This housing gathers the air from an incubator's blower wheel and carries the HEPA filter below it. Positions are (x, y) in mm from the fan axis; heights count down from the flat steel plate that closes the housing's top.

The wheel is 89 mm across, lies between 14 and 52 mm, and turns clockwise seen from above. Air comes up through the filter and must leave toward -x. Two M4 studs reach 10 mm down from the plate at (-64, 50) and (72, -44). Other wing nuts hang at (78, 0), (78, ±78) and (-20, ±78).

A sheet-metal duct lies under the housing at 56 mm, with a 61 mm hole on the axis. The filter starts at 57 mm. Its 59 mm bore is pushed on by hand over a 54 x 3 mm O-ring, and pulling it off takes an estimated 28 N. The air is humid, at 37 °C; cleaning is with ethanol. 3,000 a year.

A spiral wall, a floor and a filter collar in one piece call for moulding. Polypropylene suits humid air and ethanol.

Measured at the rim, the wall starts 6.5 mm from the wheel and widens clockwise to 19.5 mm before the outlet, so the channel grows as air joins it. The wall's draft leaves 5.6 and 18.6 mm at the wheel's lower edge. Wall and floor are 2 mm thick. The plate serves as the lid, so the top is open and the core draws out upward with 1° of draft, 0.8° in the collar's bore. The outlet, 38 mm wide at the floor and 44 mm at the rim, is open at the top too and needs no slide.

The collar, 58 mm across, passes through the duct's hole. Its groove is 54 mm in diameter, which leaves the 3 mm ring 2.5 mm in the filter's bore, a squeeze of 17%. Split slides form the groove.

Two ears, 16 mm wide and 3 mm thick, go on the studs. Half the filter's pull on the longer ear gives 14 N x 27 mm / 24 mm³ = 16 MPa, briefly.

The part in build123d (millimetres):

```python
"""Scroll."""

from build123d import *

CLEAR = 4.5
EARS = [(-64, 50), (72, -44)]
SCROLL_H = 56
RING_Z = -66
CUT = Mode.SUBTRACT


def holes(plane, diameter, spots, reach=5):
    with Locations(*[plane.location * Pos(x, y) for x, y in spots]):
        Cylinder(diameter / 2, 2 * reach, mode=CUT)


def turned(*points):
    """A round piece from its half section, as (radius, z)."""
    with BuildPart() as piece:
        with BuildSketch(Plane.XZ):
            Polygon(*points, align=None)
        revolve(axis=Axis.Z)
    return piece.part


def volute(grow, depth):
    with BuildPart() as solid:
        with BuildSketch() as outline:
            with BuildLine():
                CenterArc((4, 0), 55 + grow, 0, 180)
                FilletPolyline((-51 - grow, 0), (-51 - grow, -64 - grow), (-5, -64 - grow), radius=4 + grow)
                CenterArc((-5, 0), 64 + grow, 270, 90)
            make_face()
        extrude(amount=depth, dir=(0, 0, -1), taper=1)
    return solid.part


def outlet():
    with BuildPart() as notch:
        with BuildSketch(Plane.YZ):
            Polygon((-56, 2 - SCROLL_H), (-18, 2 - SCROLL_H), (-15, 0), (-59, 0), align=None)
        extrude(amount=-60)
    return notch.part


with BuildPart() as scroll:
    add(volute(2, SCROLL_H))
    with BuildSketch():
        SlotCenterPoint(tuple(sum(v) / 2 for v in zip(*EARS)), EARS[1], 16)
    extrude(amount=-3)
    add(turned((0, -SCROLL_H), (29.1, -SCROLL_H), (29, RING_Z + 2), (27, RING_Z + 2), (27, RING_Z - 2), (29, RING_Z - 2), (28.9, RING_Z - 5), (28, RING_Z - 7), (0, RING_Z - 7)))
    add(volute(0, SCROLL_H - 2), mode=CUT)
    add(turned((0, 0), (26.2, 0), (25.2, RING_Z - 7), (0, RING_Z - 7)), mode=CUT)
    add(outlet(), mode=CUT)
    holes(Plane.XY, CLEAR, EARS)

result = scroll.part
```
